An electric lifting cylinder needs its middle body, 309 mm long between two end blocks that centre in it on 79.92 mm spigots, 5 mm long, and are held at each end by four M8 screws on a 72 mm square, 20 mm deep. Inside slides a piston with a guide strip; two plastic keys on opposite sides, 10 mm wide and reaching 43 mm from the axis, must stop it from turning against up to 41 N m, while the thrust passes through the screw and not through this part, unless the piston runs onto the buffer at the front block: then up to 23 kN pull on the body and its end screws. Two magnetic switches, 6.2 mm wide and 4.7 mm deep, must be adjustable near 53 and 257 mm from the rear end, 24 mm off centre on one keyed side, and the ball nut is greased from below, 131 mm from the rear. The yearly need is 30.

The body needs a smooth bore, two straight keyways and switch slots over its whole length. All are constant along the axis, so an extruded cylinder profile gives them without long milling cuts. I buy it in 6063-T6 with the bore undersize and saw it to length.

The outside is 104 mm square. Facing and boring square the ends, and honing brings the bore to 80 mm for spigots and guide strip. The keyways are 10.4 mm wide and reach a radius of 44 mm, 1 mm beyond the keys. At 41 N m each key presses with about 490 N. Hard anodising gives the plastic a wear-resistant track.

Each side has two T-slots, 24 mm either side of centre, with a 5 mm mouth and 6.5 mm inside. The switches slide to their places and jam under the lips. The ends have M8 threads, and a plugged M8 hole underneath reaches the grease nipple. At the front buffer, 23 kN put 5.8 kN on each screw, about 12 MPa of shear in its 20 mm of thread, and 4 MPa on the body's 5300 mm² section. 6063-T6 bears both easily.

The part in CadQuery (millimetres):

```python
"""Barrel. Its rear end is at z = 0 and its underside looks to -y. With the piston at mid-travel, the ball nut's grease nipple stands over the plugged hole there."""

import math
import cadquery as cq

CASE_LID_Z = 45
CASE_LID_T = 12
CASE_Z = CASE_LID_Z + CASE_LID_T
CASE_L = 91
BLOCK_Z = CASE_Z + CASE_L
BLOCK_L = 55
BARREL_L = 309
BARREL_W = 104
BARREL_BORE = 80
BARREL_SCREWS = [(x, y) for x in (-36, 36) for y in (-36, 36)]  # the bolt square of ISO 15552, size 80
NUT_Z = 328
NUT_FLANGE = 12
PISTON_KEY = (10, 8, 28, 4)
GROOVE_W, GROOVE_MOUTH, GROOVE_DEPTH, GROOVE_LIP, GROOVE_AT = 6.5, 5, 6.5, 1.5, 24
PITCH = {3: 0.5, 4: 0.7, 5: 0.8, 6: 1, 8: 1.25, 10: 1.5, 12: 1.75, 14: 2, 16: 2}


def tap(m, engaged):
    """A blind thread for a screw that goes in so far, with its core hole beyond."""
    core, thread = round(m - PITCH[m] + 0.049, 1), math.ceil(engaged + 2 * PITCH[m])
    hole = thread + math.ceil(2 * PITCH[m])
    return (
        cq.Workplane("XZ")
        .polyline([
            (0, 3), (m / 2, 3), (m / 2, -thread), (core / 2, -thread),
            (core / 2, -hole), (0, -hole - 0.3 * core),
        ])
        .close()
        .revolve(360, (0, 0, 0), (0, 1, 0))
    )


GREASE_PLUG = (0, -BARREL_W / 2, NUT_Z + NUT_FLANGE / 2 - BLOCK_Z - BLOCK_L)

barrel = cq.Workplane("XY").rect(BARREL_W, BARREL_W).extrude(BARREL_L).edges("|Z").fillet(8)

# Two T-slots for sensors in each side, and two keyways in the bore.
slots = (
    cq.Workplane("XY")
    .pushPoints([(BARREL_W / 2, -GROOVE_AT), (BARREL_W / 2, GROOVE_AT)])
    .rect(2 * GROOVE_DEPTH, GROOVE_MOUTH)
    .extrude(BARREL_L)
    .pushPoints([(BARREL_W / 2 - (GROOVE_DEPTH + GROOVE_LIP) / 2, y) for y in (-GROOVE_AT, GROOVE_AT)])
    .rect(GROOVE_DEPTH - GROOVE_LIP, GROOVE_W)
    .extrude(BARREL_L)
)
for angle in (0, 90, 180, 270):
    barrel = barrel.cut(slots.rotate((0, 0, 0), (0, 0, 1), angle))

bore = cq.Workplane("XY").circle(BARREL_BORE / 2).extrude(BARREL_L)
keyways = cq.Workplane("XY").rect(BARREL_BORE + 8, PISTON_KEY[0] + 0.4).extrude(BARREL_L)
barrel = barrel.cut(bore).cut(keyways)

thread = tap(8, 20)
for x, y in BARREL_SCREWS:
    barrel = barrel.cut(thread.translate((x, y, BARREL_L)))
    barrel = barrel.cut(thread.mirror("XY").translate((x, y, 0)))

barrel = barrel.cut(cq.Workplane("XZ", origin=GREASE_PLUG).circle(8 / 2).extrude(-BARREL_W / 4))

result = barrel
```
